Two joints in the toggle of locking pliers need a permanent pivot. Measure from the middle plane of the joint.

1. Outside: two hardened steel cheeks, each 2 mm thick, inner faces at 3.2 mm either side.
2. Inside: a hardened plate, 6 mm thick, that must keep turning freely.
3. The holes will be made to suit the pivot: 0.1 mm over it in the cheeks, 0.2 mm over it in the plate. The cheeks' eyes are 14.6 mm across at one joint; at the other the cheeks' edge comes within 6 mm of the pivot's axis.
4. The plate pulls across the pivot with up to 8.6 kN, 20,000 times, and must not leave it bent.
5. It is put in from one side at final assembly, after the other pieces are hardened and plated, and must not come out or clamp the plate.
6. Dust and sparks, oiled now and then.
7. Two per tool: 200,000 a year.

Setting the pivot after everything else is finished means its second head is formed cold, so the wire must be soft enough to spin over and still strong. I choose 23MnB4, annealed and drawn to a yield of at least 450 MPa, cold headed and left unhardened.

Bending sets the shank. Half the load acts from mid-cheek to a quarter of the plate: 8,600 / 2 × (1 + 0.2 + 1.5) = 11,600 N·mm. On 6.5 mm that is 431 MPa, just under yield. A 6.5 mm shank is therefore the least I accept, and the margin is thin. Shear is only 8,600 / (2 × 33.2) = 130 MPa.

The grip is 10.4 mm, the width over the cheeks, so the heads close on the cheeks and leave the plate its side play. Spinning the head, instead of pressing it, keeps the shank from swelling into the plate's hole. The heads are domed, 8.5 mm across and 2 mm high; they only keep the rivet in.

The model, in CadQuery:

```python
"""Toggle rivet."""

import math

import cadquery as cq

SIDE_PLAY = 0.2
PLATE = 6  # moving jaw and link
FORK = PLATE / 2 + SIDE_PLAY  # half the room between two cheeks
SHEET = 2
CHEEK = FORK + SHEET
TOGGLE_RIVET = (6.5, 8.5, 2, 2 * CHEEK)


def rivet(shank, head, height, grip):
    top = grip / 2 + height
    radius = ((head / 2) ** 2 + height**2) / (2 * height)  # of the domed head
    half_angle = math.asin(head / 2 / radius) / 2
    dome_middle = (
        radius * math.sin(half_angle),
        top - radius * (1 - math.cos(half_angle)),
    )
    return (
        cq.Workplane("XZ")
        .lineTo(shank / 2, 0)
        .lineTo(shank / 2, grip / 2)
        .lineTo(head / 2, grip / 2)
        .threePointArc(dome_middle, (0, top))
        .close()
        .revolve(360, (0, 0), (0, 1))
        .mirror("XY", union=True)
    )


result = rivet(*TOGGLE_RIVET)
```
